- Two of these carry the wafer carriers in a spinning cage, one under each side rail, and keep them centred sideways.
- Datum: the rotor's axis, carriers upright.
- The rail's underside must lie 6 mm below the axis. The rail reaches from 111 to 123 mm out; the carrier's wall is at 111 and needs about 1 mm of side play.
- This part runs from the back plate's seat floor to a separate nose piece, 457 mm ahead. A centre ring holds it near the middle, leaving free spans of about 227 mm. Plate and ring are cut to suit.
- Carriers slide along it on loading.
- At 2,500 rpm the carriers press down on this part with 2,400 N, spread along it, and its own mass pulls outward.
- Deionised water, 80 °C; any hollow must stay dry.
- 200 a year.

Its own mass is the larger load: about 2.4 kN outward in each span, against 1.2 kN from the carriers. So I use tube, 20 × 3 mm in 316L. With its ends held it sees about 90 MPa; a solid rod of the same size would see about 120.

A round rod would touch the rail along a line. I mill a flat along the full length, 9 mm above the centre, which gives a land 8.7 mm wide and leaves 2 mm of wall under it. With the rod centred 122.1 mm out and 15 mm down, the land is 6 mm below the axis and the rail lies on 5.3 mm of it. The pressure on the rail is about 1 MPa.

The rod's round flank then stands 1.1 mm from the carrier's wall and does the sideways guiding. Both ends are sawn square and lie under welds.

The part in CadQuery (millimetres):

```python
"""Guide rod. The wafer carrier's side rail slides on this rod's land.

The origin is on the rod's own centre line, at its nose end, not on the rotor's axis; +Y is up and +Z runs to the back plate.
"""

import cadquery as cq

CAGE_L = 487
PLATE_T = 12
SEAT = 2
PLATE_Z = CAGE_L - PLATE_T
ROD_D = 20
ROD_WALL = 3
LAND_Y = 9  # the flat that a cassette's side rail lies on
ROD_Z = 20
ROD_L = PLATE_Z + SEAT - ROD_Z

rod = cq.Workplane("XY").circle(ROD_D / 2).circle(ROD_D / 2 - ROD_WALL).extrude(ROD_L)
above_land = (
    cq.Workplane("XY")
    .box(ROD_D, ROD_D, ROD_L, centered=(True, False, False))
    .translate((0, LAND_Y, 0))
)

result = rod.cut(above_land)
```
